An underwater glider stores its oil in a cylinder inside the dry hull. We need the piston that closes it.

- Cylinder: bore 100 mm, hard-anodised, 164 mm from its floor to the stop at its open end.
- It must take in 1,000 mL of oil and still be short of that stop.
- The oil lies on the floor side. Hull vacuum of 0.3 bar on the other side draws the piston; nothing else pulls it back.
- Seal, bought: PTFE lip ring 100 × 93.8 × 4.4 mm, about 30 N of drag. It can't be stretched far.
- Guides, bought: two split PTFE rings 100 × 4 × 1.5 mm.
- A measuring wire hooks on at the centre of the dry side, by an M3 stud 6 mm long.
- Keep it light; it counts against payload.
- 30 a year.

A litre in a 100 mm bore takes 127 mm of travel, which leaves 37 mm of cylinder. I make the piston 30 mm long, so 7 mm stays free at the stop.

The vacuum pulls with 0.03 MPa × 7,854 mm² = 236 N, well above the drag. That load is small, so the piston is a cup turned from aluminium 6061-T6. Its web is milled down to 3 mm round a 16 mm boss, where bending stress is only about 4 MPa. The boss keeps 10 mm of height for the M3 thread, which ends blind so that no oil can pass.

The body is 99.6 mm across and never touches the bore; the two guide rings do, 13 mm apart. The lip seal can't stretch over a full shoulder. Its groove therefore has a low side toward the oil, only 0.7 mm high with a ramp before it, and a full shoulder behind, against which the oil pushes the seal.

The part in CadQuery (millimetres):

```python
"""Piston."""

import math
import cadquery as cq

FIT = 0.05  # the guide rings' play in the bore, on the radius
BREAK = 0.5  # lead-in chamfer
THREAD, PITCH, TAPPED = 3, 0.5, 7

GLAND_W = 4.8

RESERVOIR_R = 50
PISTON_L = 30
PISTON_WEB = 10
PISTON_GLAND = 3
PISTON_GAP, PISTON_SKIRT_R, PISTON_FLOOR, PISTON_POCKET_RS = 0.2, 44.5, 3, (8, 42)
LIP_SEAL_H = 3.1
WEAR_RING_T = 1.5
WEAR_RING_W = 4
WEAR_RING_XS = (10, 23)
PISTON_R, WEAR_RING_R = RESERVOIR_R - PISTON_GAP, RESERVOIR_R - FIT - WEAR_RING_T
SEAL_STEP_R = RESERVOIR_R - LIP_SEAL_H + 0.7  # a stepped gland: the seal is pushed over a low ramp
GROOVES = [
    (RESERVOIR_R - LIP_SEAL_H, PISTON_GLAND, PISTON_GLAND + GLAND_W),
    *[(WEAR_RING_R, x - 0.1, x + WEAR_RING_W + 0.1) for x in WEAR_RING_XS],
]

piston = (
    cq.Workplane("XZ")
    .polyline([
        (0, 0),
        (SEAL_STEP_R - 0.8, 0),
        (SEAL_STEP_R, 2),
        (SEAL_STEP_R, PISTON_GLAND + GLAND_W),
        (PISTON_R, PISTON_GLAND + GLAND_W),
        (PISTON_R, PISTON_L - BREAK),
        (PISTON_R - BREAK, PISTON_L),
        (PISTON_SKIRT_R, PISTON_L),
        (PISTON_SKIRT_R, PISTON_WEB),
        (0, PISTON_WEB),
    ])
    .close()
    .revolve(360, (0, 0, 0), (0, 1, 0))
)

for r, start, end in GROOVES:
    groove = cq.Workplane("XY", origin=(0, 0, start)).circle(RESERVOIR_R + 1).circle(r).extrude(end - start)
    piston = piston.cut(groove)

pocket = (
    cq.Workplane("XY", origin=(0, 0, PISTON_FLOOR))
    .circle(PISTON_POCKET_RS[1])
    .circle(PISTON_POCKET_RS[0])
    .extrude(PISTON_WEB)
)
piston = piston.cut(pocket)

# What drill and tap take out; a thread is plain, at its major diameter.
drill_r, drill_depth = (THREAD - PITCH) / 2, TAPPED + 2 * PITCH
tapped_hole = (
    cq.Workplane("XZ", origin=(0, 0, PISTON_WEB))
    .polyline([
        (0, 0),
        (THREAD / 2, 0),
        (THREAD / 2, -TAPPED),
        (drill_r, -TAPPED),
        (drill_r, -drill_depth),
        (0, -drill_depth - drill_r / math.tan(math.radians(59))),
    ])
    .close()
    .revolve(360, (0, 0, 0), (0, 1, 0))
)

result = piston.cut(tapped_hole)
```
